A sliding hatch closes a window in a refrigerated centrifuge's lid, and the gap round the window has to be sealed against moist air. The area to keep free is 172 mm wide and 233 long, with corners rounded by 5. Measured from its middle, the flat underside of the shut hatch plate covers at least 98 mm to each side, 128 toward the front and 123.4 toward the rear; it may rest 1 mm short of that at the rear. Guides begin at 119 mm to each side. The plate's flat stainless underside runs 3 mm above the lid's sheet and slides 242 mm forward, with its rear edge, which is bevelled underneath 1.2 mm high at 30°, crossing the seal, some 60 times a day. Its drive can spare 30 N for the seal. Production is 200 a year.

Sliding friction is what limits this seal: 30 N at most, in both directions, with an edge passing over it. Plain sponge would grip the steel and roll up, so I use soft sponge faced with PTFE film.

It is 4 mm thick in a 3 mm gap, a squeeze of one quarter. The plate's bevel begins 4.2 mm above the sheet, so the edge rides up on the seal. I estimate that it then presses with 60 N and drags with 20, to be tested. The frame is only 5 mm wide, because force and drag grow with the area. Its inside is the window's 172 × 233 mm and its outside 182 × 243, so the plate still covers it by 0.9 mm at the rear when it rests short, and the guides stay clear.

I cut it as one closed frame on a steel-rule die, which is cheap at this volume and leaves no joints at the corners. The corners are rounded by 4 mm. The flat back gives the glue its full 5 mm.

The model, in OpenSCAD:

```openscad
// Hatch seal.

$fn = 96;

eps = 0.01;

window_half = 86;
window_y = [320, 553];
seal_t = 4;  // soft sponge faced with PTFE film, squeezed by a quarter: it presses with 60 N and drags with 20
seal_w = 5;
corner_r = 4;

module rounded_rectangle(size, r) {
    offset(r = r)
        square([size[0] - 2 * r, size[1] - 2 * r], center = true);
}

module seal() {
    window = [2 * window_half, window_y[1] - window_y[0]];

    linear_extrude(height = seal_t)
        difference() {
            rounded_rectangle([window[0] + 2 * seal_w, window[1] + 2 * seal_w], corner_r);
            rounded_rectangle(window, corner_r);
        }
}

seal();
```
